- Hand lever of a keg coupler. It pushes a sliding tube down against 500 N and carries the latch's trigger.
- Datum: hinge axis and mid-plane; x runs negative along the grip, z up.
- Hinge: boss 18.6 mm wide; 5.92 mm pin, screwed into one arm with M5.
- Tube: 22.91 mm across at x = −26.5, with side slots 11.3 mm high and flats 17.8 mm apart.
- A latch post, 13.8 mm over its stubs, passes up through the lever between x = −40 and −53 over the lever's swing.
- Trigger: 17.4 mm wide, on a 2.95 mm pin at x = −56, z = −2.5, loaded with 230 N. Its upper corners stop against a ceiling at z = 3.6.
- Trigger spring: 8 mm across, upper end at x = −81.2, z = 3.8, leaning 5°.
- Hand: 130 N at x = −102.5; tip no further than x = −136.
- Name label, 49 × 18 mm, on top.
- Wet, dropped 1 m; 10,000 a year.

Fork, lugs, hollow grip and spring seat would make an awkward weldment, so I investment cast the lever in stainless 304. The grip is open underneath, which lets the trigger in and the wax die out.

The fork's arms stand 24 mm apart and are 3.5 mm thick. At the lugs each carries half of 130 N × 76 mm, about 60 MPa in bending. The lugs are 11 mm round with faces 18.2 mm apart, 0.2 mm clear of each flat. Bosses at the hinge narrow the gap to 19.2 mm.

A window 15.6 mm wide passes the post and its stubs. The grip's walls and roof are 2.1 mm to save weight. Round the trigger's pin the walls thicken to leave an 18.2 mm pocket, and the roof grows to 3.8 mm, which puts the ceiling where the trigger stops.

A peg centres the spring. The label lies in a recess 0.5 mm deep, which leaves 1.6 mm of roof under it. After casting, only the pin holes are drilled, reamed or tapped.

CAD program (FreeCAD, mm):

```python
"""Lever."""

import math

import FreeCAD as App
import Part
from FreeCAD import Vector

HINGE_D = 6
LEVER_TILT = 11  # below level, latched
LEVER_L, LEVER_W, TIP_W, EYE_D = 122.5, 31, 25.5, 12.8
GRIP_TOP, ARM_TOP, LEVER_BOTTOM = 7.4, 5.6, -6
FORK_GAP, FORK_FROM, CHEEK_FROM, TAPER_TO = 24, -40, -44, -50
WINDOW_W, WINDOW_FROM = 15.6, -62
LUG_AT, LUG_D, LUG_GAP = 26.5, 11, 18.2
EYE_BOSS_D, EYE_GAP, RIB_H, RIB_GAP = 10.5, 19.2, 3, 21
ROOF_T, GRIP_WALL, POCKET_W = 2.1, 2.1, 18.2
PAD_FROM, PAD_TO, PAD_RAMP = -65, -53, 3  # the walls thicken round the trigger's pin and the window's end
BRIDGE_T, BRIDGE_FROM, BRIDGE_RAMP = 3.8, -74.5, 2  # the roof thickens there too, against a knock from the side
LABEL_L = 49
LABEL_W = 18
LABEL_R = 2.5
LABEL_X = -92.5
LABEL_SINK, LABEL_PLAY = 0.5, 0.5  # its recess leaves room for the mark of its gate
ROOF, BRIDGE = GRIP_TOP - ROOF_T, GRIP_TOP - BRIDGE_T
PIN_THREAD = 5
PIVOT_X = -56
PIVOT_Z = -2.5
PIVOT_HOLE = 3
PIVOT_HOLE_L = 28
TRIGGER_TILT = 16
SHEET = 1.5
TRIGGER_H = 20
SPRING_X = -24.5
SPRING_D = 8
SPRING_L = 27
FLOOR = SHEET - TRIGGER_H
TRIGGER_IN_LEVER = App.Placement(
    Vector(PIVOT_X, 0, PIVOT_Z), App.Rotation(Vector(0, 1, 0), LEVER_TILT - TRIGGER_TILT)
)


def outline(points):
    """A face through (x, y) corners; a third number rounds that corner."""
    corners = [Vector(p[0], p[1], 0) for p in points]
    stops = []
    for i, corner in enumerate(corners):
        if len(points[i]) < 3:
            stops.append((corner,))
            continue
        radius = points[i][2]
        back = (corners[i - 1] - corner).normalize()
        ahead = (corners[(i + 1) % len(corners)] - corner).normalize()
        inward = (back + ahead).normalize()
        half = back.getAngle(ahead) / 2
        length = radius / math.tan(half)
        stops.append((corner + back * length, corner + inward * (radius / math.sin(half) - radius), corner + ahead * length))
    edges = []
    for last, stop in zip(stops[-1:] + stops[:-1], stops):
        edges.append(Part.LineSegment(last[-1], stop[0]).toShape())
        if len(stop) == 3:
            edges.append(Part.Arc(*stop).toShape())
    return Part.Face(Part.Wire(edges))


def upright(points):
    """A face in the XZ plane through (x, z) corners."""
    return outline(points).rotated(Vector(0, 0, 0), Vector(1, 0, 0), 90)


def turned(points):
    """A solid of revolution about z through (r, z) corners."""
    return upright(points).revolve(Vector(0, 0, 0), Vector(0, 0, 1), 360)


def both_sides(half):
    """An outline from its corners on the side y > 0."""
    return outline(half + [(p[0], -p[1], *p[2:]) for p in reversed(half)])


def across(points):
    """A solid right across the lever, from the (x, z) corners of its side view."""
    return upright(points).translated(Vector(0, -LEVER_W, 0)).extrude(Vector(0, 2 * LEVER_W, 0))


def raised(face, bottom, top):
    """A solid between two heights, from its plan."""
    return face.translated(Vector(0, 0, bottom)).extrude(Vector(0, 0, top - bottom))


def grip_hollow():
    """The plan of the room for the trigger under the grip's roof."""
    side = lambda x: TIP_W / 2 - GRIP_WALL + (LEVER_W - TIP_W) / 2 * (x + LEVER_L) / (TAPER_TO + LEVER_L)
    tip, ramp = GRIP_WALL - LEVER_L, PAD_FROM - PAD_RAMP
    return both_sides([(tip, side(tip), 2), (ramp, side(ramp), 1.5), (PAD_FROM, POCKET_W / 2, 1.5), (PAD_TO, POCKET_W / 2, 1.5),
                       (PAD_TO + PAD_RAMP, FORK_GAP / 2 - 0.2, 1.5), (FORK_FROM + 1, FORK_GAP / 2 - 0.2)])


def rim(shape, above, tip):
    """Picks the edges above a height that run along the sides or round the tip."""
    def picked(edge):
        c = edge.CenterOfMass
        return c.z > above and c.x < -1 and (abs(c.y) > 1 or c.x < tip + 1)
    return [e for e in shape.Edges if picked(e)]


def lever_casting():
    # Grip and fork
    plan = both_sides([(-LEVER_L, TIP_W / 2, 4), (TAPER_TO, LEVER_W / 2, 100), (0, LEVER_W / 2)])
    lever = raised(plan, -GRIP_TOP, GRIP_TOP).common(
        across([(-LEVER_L, LEVER_BOTTOM), (0, LEVER_BOTTOM), (0, ARM_TOP), (CHEEK_FROM, GRIP_TOP, 100), (-LEVER_L, GRIP_TOP)])
    )
    lever = lever.makeFillet(2.4, rim(lever, ARM_TOP, -LEVER_L))
    bottom = [e for e in lever.Edges if e.CenterOfMass.z < LEVER_BOTTOM + 0.01 and e.CenterOfMass.x < -1]
    lever = lever.makeFillet(0.8, bottom)
    eyes = Part.makeCylinder(EYE_D / 2, LEVER_W, Vector(0, LEVER_W / 2, 0), Vector(0, -1, 0))
    eyes = eyes.makeFillet(1, [e for e in eyes.Edges if isinstance(e.Curve, Part.Circle)])
    window = raised(
        both_sides([(WINDOW_FROM, WINDOW_W / 2, 2.5), (CHEEK_FROM, WINDOW_W / 2, 2), (FORK_FROM, FORK_GAP / 2, 2), (EYE_D, FORK_GAP / 2)]),
        -EYE_D,
        EYE_D,
    )
    hollow = raised(grip_hollow(), LEVER_BOTTOM, ROOF).cut(
        across([(BRIDGE_FROM - BRIDGE_RAMP, ROOF), (BRIDGE_FROM, BRIDGE), (0, BRIDGE), (0, ROOF)])
    )
    hollow = hollow.makeFillet(0.5, rim(hollow, BRIDGE - 0.1, GRIP_WALL - LEVER_L))
    lever = lever.fuse(eyes).cut(window).cut(hollow)

    # Rib, lug and eye boss inside each arm
    root = -FORK_GAP / 2 - 1
    inside = Part.makeBox(
        -FORK_FROM - 1, (FORK_GAP - RIB_GAP) / 2 + 1, RIB_H, Vector(FORK_FROM + 1, root, -RIB_H / 2)
    )
    for x, d, gap in ((-LUG_AT, LUG_D, LUG_GAP), (0, EYE_BOSS_D, EYE_GAP)):
        inside = inside.fuse(
            Part.makeCylinder(d / 2, (FORK_GAP - gap) / 2 + 1, Vector(x, root, 0), Vector(0, 1, 0))
        )
    lever = lever.fuse(inside).fuse(inside.mirror(Vector(0, 0, 0), Vector(0, 1, 0)))

    # Seat and peg for the spring
    seat = turned([(0, -3), (2.5, -3, 0.6), (3, 0), (SPRING_D / 2 + 0.3, 0), (SPRING_D / 2 + 0.7, 2), (0, 2)])
    seat_at = TRIGGER_IN_LEVER * App.Placement(Vector(SPRING_X, 0, FLOOR + SPRING_L), App.Rotation())
    seat.Placement = seat_at * seat.Placement
    lever = lever.fuse(seat)

    # Recess for the label
    length, width, radius = LABEL_L + 2 * LABEL_PLAY, LABEL_W + 2 * LABEL_PLAY, LABEL_R + LABEL_PLAY
    recess = raised(
        both_sides([(LABEL_X - length / 2, width / 2, radius), (LABEL_X + length / 2, width / 2, radius)]),
        GRIP_TOP - LABEL_SINK,
        GRIP_TOP,
    )
    return lever.cut(recess)


lever = lever_casting()
# Hinge pin: reamed in the far arm, M5 in the near one
for d, way in ((HINGE_D, 1), (PIN_THREAD, -1)):
    lever = lever.cut(Part.makeCylinder(d / 2, LEVER_W, Vector(0, 0, 0), Vector(0, way, 0)))
# Trigger pin: blind on the near side
lever = lever.cut(
    Part.makeCylinder(PIVOT_HOLE / 2, PIVOT_HOLE_L, Vector(PIVOT_X, LEVER_W / 2, PIVOT_Z), Vector(0, -1, 0))
)

result = lever.removeSplitter()
Part.show(result)
```
